In this robot arm the elbow motor sits at the shoulder. A rod carries its motion from a crank up to the forearm's tail.

Datum: lower pivot; z towards the upper pivot, y across the arm.
- Pivots 120 mm apart, both along y.
- Lower: the crank's face is at y = −10.2, the crank lying further out. A 4 mm brass tube is held 3.3 mm deep in the rod, with a 4 × 4 mm threaded insert behind it.
- Upper: the tail's face is at y = −4, the tail (8 mm thick) lying inward. The tube is held 5.8 mm deep, with the same insert behind.
- 0.2 mm between links.
- Pull: about 8 N in steady work, 58 N either way at motor stall.
- Indoors; 20 a year.

The neighbours lie on opposite sides, so the two seats face opposite ways: at the crank from y = −10 inward, at the tail from y = −4.2 outward. Tube and insert need 7.3 mm of depth below and 9.8 mm above. Round bosses give it, and the bar between stays 8 × 5 mm. It slants 7.8 mm outward on its way up.

The pull isn't in line with the bar. Near the top the bar's middle lies 13 mm from the tail's. At stall that makes 58 × 13 / 33, plus 1.5 for the pull: about 24 MPa. That is safe in PLA only along the layers, so the rod is printed solid on edge, with slant and bending both in the layer plane and support under the overhangs.

The seats are reamed to 3.97 mm to grip the tubes. At the top a 1.5 mm well sets the insert back to meet its tube.

The model, in CadQuery:

```python
"""Drive rod."""

import cadquery as cq

UPPER_L = 120
HEAD_H = 1.65
BUSH_BORE = 3.1
LONG_BUSH_L = 12.5
BUSH_HOLE = 3.97
MOUTH = 0.3  # lead-in of a tube's seat
INSERT_L = 4
INSERT_WELL = 5
GAP = 0.2  # between two links
END_PLAY = 0.1  # under a pivot screw's head
HEAD_OVER_BUSH = HEAD_H - (BUSH_BORE - 3) / 2
ROD_T, ROD_W, EYE_D = 5, 8, 9.6
EDGE = 0.6
LEAD_IN = 0.4
FOOT_NEAR = -10
CRANK_IN = FOOT_NEAR - GAP
DRIVE_ROD_Y = CRANK_IN + GAP  # where it meets the crank
SLANT_LOW, SLANT_TOP = -7.7, -15.5  # the drive rod's near face, at its ends
FORE_T = 8
TAIL_DEEP = LONG_BUSH_L + HEAD_OVER_BUSH - GAP - FORE_T - END_PLAY
BRACKET_Y = FORE_T / 2 + GAP


def eye_boss(x, z, y0, y1):
    return cq.Workplane("XZ", origin=(x, y0, z)).circle(EYE_D / 2 - EDGE).extrude(y0 - y1)


path = [(SLANT_LOW, -EYE_D), (SLANT_LOW, EYE_D), (SLANT_TOP, UPPER_L - EYE_D), (SLANT_TOP, UPPER_L + EYE_D)]

# it slants out from the crank to the forearm's tail
slant = (
    cq.Workplane("YZ")
    .polyline(path + [(y + ROD_T, z) for y, z in reversed(path)])
    .close()
    .extrude(EYE_D, both=True)
)

# Two eyes and a bar between them
rod = (
    cq.Workplane("XZ")
    .moveTo(0, UPPER_L / 2)
    .rect(ROD_W, UPPER_L)
    .extrude(-SLANT_TOP)
    .pushPoints([(0, 0), (0, UPPER_L)])
    .circle(EYE_D / 2)
    .extrude(-SLANT_TOP)
    .intersect(slant)
)

# The outline of the bent rod, on both its sides
rod = rod.edges("not(|X or |Y)").chamfer(LEAD_IN)

rod = rod.union(eye_boss(0, 0, DRIVE_ROD_Y, SLANT_LOW + ROD_T))
rod = rod.union(eye_boss(0, UPPER_L, SLANT_TOP, -BRACKET_Y))

# Each seat grips a bush, against an insert that is melted in from the other side,
# flush with the face or with the floor of a well
well = -SLANT_TOP - BRACKET_Y - TAIL_DEEP - INSERT_L
rod = (
    rod.copyWorkplane(cq.Workplane("XZ", origin=(0, DRIVE_ROD_Y, 0)))
    .cskHole(BUSH_HOLE, BUSH_HOLE + 2 * MOUTH, 90)
    .copyWorkplane(cq.Workplane("ZX", origin=(0, -BRACKET_Y, UPPER_L)))
    .cskHole(BUSH_HOLE, BUSH_HOLE + 2 * MOUTH, 90)
    .copyWorkplane(cq.Workplane("XZ", origin=(0, SLANT_TOP, UPPER_L)))
    .hole(INSERT_WELL, well)
)

result = rod
```
